Closes the electrical box of a robot's base and carries its sockets and boards. Positions in mm from its centre.
- Opening: 670 × 144, with a foam seal round it. M6 threads at x = 0, ±160, ±320, y = ±83.
- Power socket at the centre: body 82 × 34, four M4 at (±50, ±16), nuts behind.
- Signal socket at (−80, 25): barrel 19.6, four M3 on a 34 circle, no nuts.
- Two M6 earth studs at (80, −40) and (−80, −50).
- Boards behind it, 170 × 100 at (−220, 0) and 200 × 50 at (225, 0), each on six pressed-in 4.2 mm standoffs 5 mm inside its edges.
- Seven 12 mm button caps at x = 148 to 280, pitch 22. Their guard takes M4 at x = 130 and 298, without nuts.
- Foundry dust; 400 a year.

With sockets and boards on one plate, the fitter builds it up on the bench, joins the arm's harness to it and closes the box with ten screws.

The plate is flat 3 mm S235, laser-cut and zinc-plated. Steel suits it because two sets of screws have no nuts: 3 mm gives six turns of M3 for the signal socket and four of M4 for the button guard. It also grips the standoffs and makes a sound earth joint.

At 712 × 186 mm it overlaps the opening by 21 mm all round. That leaves room for the foam inside the screw line. The corners are rounded to 22 mm.

The power cut-out is 84 × 36 mm, 1 mm clear of the socket on each side, and the signal hole is 20 mm. Both are covered by the sockets' flanges. Only the six threads need work after the laser.

CAD program (build123d, mm):

```python
"""Connector plate, drawn in its place on the robot's base: the origin is the base's, not the plate's centre.

The centre of its outer face lies at (698.3, 0, 156.6). That face looks along +X, tipped 15 degrees downward.
The brief's x runs along +Y, and its y up the plate.
"""

import math
from typing import NamedTuple
from build123d import *

PITCH = {3: 0.5, 4: 0.7, 5: 0.8, 6: 1, 8: 1.25, 10: 1.5, 12: 1.75, 16: 2, 20: 2.5, 24: 3}  # ISO 261 coarse
CLEARANCE = {3: 3.4, 4: 4.5, 5: 5.5, 6: 6.6, 8: 9, 10: 11, 12: 13.5, 16: 17.5, 20: 22, 24: 25}  # ISO 273
COUNTERBORE = {4: 8, 5: 10, 6: 11, 8: 15, 10: 18, 12: 20, 16: 26, 20: 33, 24: 50}
WAYS = {"+X": (1, 0, 0), "-X": (-1, 0, 0), "+Y": (0, 1, 0), "-Y": (0, -1, 0), "+Z": (0, 0, 1), "-Z": (0, 0, -1)}
CENTRE = ((0, 0),)
HANGING = (Align.CENTER, Align.CENTER, Align.MAX)
SMALLEST_CORE = 70  # smaller bores are cast solid


class Side(NamedTuple):
    """A face that looks along an axis. Spots on it are (y, z), (x, z) or (x, y), counted from its centre."""
    way: str
    at: float
    centre: tuple = (0, 0)
    lean: float = 0  # about y

    @property
    def normal(self):
        return Vector(WAYS[self.way]).rotate(Axis.Y, self.lean)

    def point(self, spot=(0, 0)):
        xyz = [self.centre[0] + spot[0], self.centre[1] + spot[1]]
        xyz.insert("XYZ".index(self.way[1]), self.at)
        return Vector(xyz).rotate(Axis.Y, self.lean)

    def plane(self, spot=(0, 0)):
        across = Vector(0, 1, 0) if self.way[1] == "X" else Vector(1, 0, 0).rotate(Axis.Y, self.lean)
        return Plane(self.point(spot), across, self.normal)

    def place(self, spot=(0, 0)):
        return self.plane(spot).location

    def out(self, by):
        return self._replace(at=self.at + by * (1 if self.way[0] == "+" else -1))

    def back(self, by=0):
        """The face on the other side of a wall of that thickness."""
        return self.out(-by)._replace(way=("-" if self.way[0] == "+" else "+") + self.way[1])

    def about(self, *centre):
        return self._replace(centre=centre)


class Holes(NamedTuple):
    """Drilled holes. tap: depth of thread; head: diameter and height of a counterbore above the side."""
    side: Side
    spots: tuple
    d: float
    depth: float
    tap: float = 0
    head: tuple = ()
    ream: bool = False
    through: bool = False
    fine_pitch: float = 0

    @property
    def pitch(self):
        return self.fine_pitch or PITCH[self.d]


class Bore(NamedTuple):
    """A milled seat. open: what is already free in its floor; lead: its lead-in chamfer; ground: a fit too large for the boring head."""
    side: Side
    d: float
    depth: float
    open: float = 0
    lead: float = 1
    through: bool = False
    ground: bool = False


class Bolts(NamedTuple):
    """A screwed joint: the heads bear on the side, sunk so far, and the thread starts grip below it."""
    side: Side
    spots: tuple
    size: int
    length: float
    grip: float
    sunk: float = 0
    wall: float = 0  # of the tapped piece, where the thread goes right through

    @property
    def clear(self):
        head = (COUNTERBORE[self.size], self.sunk) if self.sunk else ()
        return Holes(self.side, self.spots, CLEARANCE[self.size], self.grip, head=head, through=True)

    @property
    def tapped(self):
        face, pitch = self.side.out(-self.grip), PITCH[self.size]
        if self.wall:
            return Holes(face, self.spots, self.size, self.wall, tap=self.wall, through=True)
        tap = math.ceil(self.length - self.grip + 1.6 * pitch)
        return Holes(face, self.spots, self.size, tap + math.ceil(2 * pitch), tap=tap)


def polar(radius, angle):
    return radius * math.cos(math.radians(angle)), radius * math.sin(math.radians(angle))


def ring(circle, count, start=0):
    return tuple(polar(circle / 2, start + 360 * k / count) for k in range(count))


def grid(first, second):
    return tuple((u, v) for u in first for v in second)


def outline(side, corners, smooth=False):
    """A sketch on a side: a closed spline, or a polygon whose corners may carry a radius."""
    plane = side.plane()
    points = [plane.to_local_coords(side.point(c)) for c in corners]
    points = [Vector(p.X, p.Y) for p in points]
    with BuildSketch(plane) as sketch:
        with BuildLine():
            if smooth:
                add(Edge.make_spline(points, periodic=True, parameters=list(range(len(points) + 1))))
            else:
                Polyline(points, close=True)
        make_face()
        for point, corner in zip(points, corners):
            if len(corner) > 2:
                fillet(sketch.vertices().sort_by_distance(point)[0], corner[2])
    return sketch.sketch.face()


def slab(side, corners, depth, mode=Mode.ADD, smooth=False):
    extrude(outline(side, corners, smooth), depth, dir=-side.normal, mode=mode)


def oblong(u0, u1, v0, v1, radius=0):
    return tuple((u, v, radius) if radius else (u, v) for u, v in ((u0, v0), (u1, v0), (u1, v1), (u0, v1)))


def boss(side, d, depth, spots=CENTRE, mode=Mode.ADD, foot=None):
    """Round bosses from a side inward; foot: their diameter at that depth."""
    with Locations(*[side.place(spot) for spot in spots]):
        if foot is None:
            Cylinder(d / 2, depth, align=HANGING, mode=mode)
        else:
            Cone(foot / 2, d / 2, depth, align=HANGING, mode=mode)


def sink(side, d, depth, spots=CENTRE, foot=None):
    boss(side, d, depth, spots, Mode.SUBTRACT, foot)


def spin(corners, side=Side("+Z", 0), mode=Mode.ADD):
    """Revolves corners (radius, height above the side) about the side's normal."""
    plane = side.plane()
    revolve(side.place() * outline(Side("-Y", 0), corners), Axis(plane.origin, plane.z_dir), mode=mode)


def machine(features, stock=0):
    """Cuts seats and holes; with stock, only cores the large seats, as they are cast."""
    for f in features:
        if isinstance(f, Bore) and stock:
            if f.d >= SMALLEST_CORE and f.depth + stock > 0:
                sink(f.side.out(stock), f.d - 2 * stock, f.depth + 2 * stock * f.through)
        elif isinstance(f, Bore):
            mouth = [(f.d / 2, -f.lead), (f.d / 2 + f.lead, 0)] if f.lead else [(f.d / 2, 0)]
            spin([(0, 0), (0, -f.depth), (f.d / 2, -f.depth), *mouth], f.side, Mode.SUBTRACT)
        elif not stock:
            depth = f.depth + f.through
            corners = [(0, -depth), (f.d / 2, -depth), (f.d / 2, 0)]
            if f.tap and not f.through:
                core = (f.d - f.pitch) / 2
                corners[1:2] = [(core, -depth), (core, -f.tap), (f.d / 2, -f.tap)]
            corners += [(f.head[0] / 2, 0), (f.head[0] / 2, f.head[1]), (0, f.head[1])] if f.head else [(0, 0)]
            hole = Solid.revolve(outline(Side("-Y", 0), corners), 360, Axis.Z)
            add([f.side.place(spot) * hole for spot in f.spots], mode=Mode.SUBTRACT)


BOX_LEAN = 15
BOX_FACE = Side("+X", 631, (0, 332), BOX_LEAN)
PANEL_T = 3  # thickness of the plate
PANEL = oblong(-356, 356, -93, 93, 22)
PANEL_BOLTS = Bolts(BOX_FACE.out(PANEL_T), grid((-320, -160, 0, 160, 320), (-83, 83)), 6, 12, PANEL_T)
SIGNAL_AT = (-80, 25)
EARTH_SPOTS = ((80, -40), (-80, -50))
POWER_CUTOUT, SIGNAL_HOLE = oblong(-42, 42, -18, 18, 3), 20
POWER_BOLTS = Bolts(BOX_FACE.out(PANEL_T + 4), grid((-50, 50), (-16, 16)), 4, 14, 4 + PANEL_T)
SIGNAL_BOLTS = Bolts(BOX_FACE.out(PANEL_T + 3), tuple((SIGNAL_AT[0] + u, SIGNAL_AT[1] + v) for u, v in ring(34, 4, 45)), 3, 6, 3, wall=PANEL_T)
EARTH_BOLT = Bolts(BOX_FACE.out(PANEL_T), EARTH_SPOTS, 6, 20, PANEL_T)
STANDOFF_D = 4.2
BOARDS = {"Measurement board": ((-220, 0), 170, 100), "Brake release board": ((225, 0), 200, 50)}  # place, length, width
BUTTON_SPOTS = grid(range(-77, 56, 22), (0,))  # the enabling button, and one for each axis
BUTTON_HOLE = 12
BUTTON_GUARD_T = 10
BUTTON_GUARD_FACE = BOX_FACE.out(PANEL_T + BUTTON_GUARD_T).about(BOARDS["Brake release board"][0][0], BOX_FACE.centre[1])
BUTTON_GUARD_BOLTS = Bolts(BUTTON_GUARD_FACE, grid((-95, 73), (0,)), 4, 14, BUTTON_GUARD_T, wall=PANEL_T)
PANEL_THREADS = (SIGNAL_BOLTS.tapped, BUTTON_GUARD_BOLTS.tapped)


def board_spots(name):
    """The mounting holes of a board, on the connector plate."""
    (u, v), length, width = BOARDS[name]
    return grid((u - length / 2 + 5, u, u + length / 2 - 5), (v - width / 2 + 5, v + width / 2 - 5))


face = BOX_FACE.out(PANEL_T)
with BuildPart() as plate:
    slab(face, PANEL, PANEL_T)
    slab(face, POWER_CUTOUT, PANEL_T, Mode.SUBTRACT)
    sink(face, SIGNAL_HOLE, PANEL_T, (SIGNAL_AT,))
    sink(face, BUTTON_HOLE, PANEL_T, [(BOARDS["Brake release board"][0][0] + u, v) for u, v in BUTTON_SPOTS])
    for name in BOARDS:
        sink(face, STANDOFF_D, PANEL_T, board_spots(name))
    machine((PANEL_BOLTS.clear, POWER_BOLTS.clear, EARTH_BOLT.clear, *PANEL_THREADS))

result = plate.part
```
